The front of a round two-jaw gripper has an opening over its drive that must be covered. Take the gripper's axis as centre and the jaws' travel as x.
- Recess in the housing: 32.3 mm across and 1 mm deep; the finished front must be flush.
- Jaws: two upright webs, 8 mm wide, centred on the x axis. Closed, they start 8 mm from the centre; they move 4.2 mm outward. Below the recess their noses start 5 mm from the centre and come within 0.13 mm of its floor.
- Drive: rises to 1 mm below the recess floor.
- Fixing points: M2.5 threads on a 26 mm circle at -45° and 135°, countersunk to 3.8 mm at the recess floor.
- Only handling loads act on it. It is the face the customer sees, on a dry indoor machine.
- Make 2,000 a year.

A flat 1 mm sheet fills the recess exactly and leaves the drive its 1 mm below. The jaws' noses pass only 0.13 mm under it, so its back must be flat and free of burrs. I laser cut it from stainless 304, which needs no coating on a visible face, then countersink, deburr and polish it. At 2,000 a year a laser needs no tool of its own.

The disc is 31.8 mm across, 0.25 mm clear all round. Two notches, 8.5 mm wide, begin 7 mm from the centre. They pass the 8 mm webs with 0.25 mm a side and stay 1 mm from their closed position. The 14 mm between them covers the middle of the drive; a gap stays open in front of each jaw.

Countersunk M2.5 screws keep the front flush. Their heads are taller than the sheet, so the hole stays 3.8 mm wide at the back and the cone is only 0.7 mm deep. The upper edge is rounded to 0.15 mm by the polishing.

The part in CadQuery (millimetres):

```python
"""Front cover."""

import math
import cadquery as cq

JAW_L = 20
COVER_D = 31.8
COVER_EDGE = 0.15
COVER_T = 1
NOTCH_X, NOTCH_W, NOTCH_R = 7, 8.5, 0.3
SCREW_PCD, SCREW_ANGLES = 26, (-45, 135)
COVER_SINK = 5.2
COVER_HOLE = 3.8  # the heads bear on the cover and stay clear of the body


def polar(radius, angle):
    return radius * math.cos(math.radians(angle)), radius * math.sin(math.radians(angle))


SCREW_PLACES = [polar(SCREW_PCD / 2, a) for a in SCREW_ANGLES]

notches = (
    cq.Workplane("XY")
    .pushPoints([(NOTCH_X + JAW_L / 2, 0), (-NOTCH_X - JAW_L / 2, 0)])
    .rect(JAW_L, NOTCH_W)
    .extrude(COVER_T)
    .edges("|Z")
    .fillet(NOTCH_R)
)

cover = (
    cq.Workplane("XY")
    .circle(COVER_D / 2)
    .extrude(COVER_T)
    .cut(notches)
    .faces(">Z")
    .edges()
    .fillet(COVER_EDGE)  # as tumbled and polished
    .faces(">Z")
    .workplane(origin=(0, 0, COVER_T))
    .pushPoints(SCREW_PLACES)
    .cskHole(COVER_HOLE, COVER_SINK, 90)
)

result = cover
```
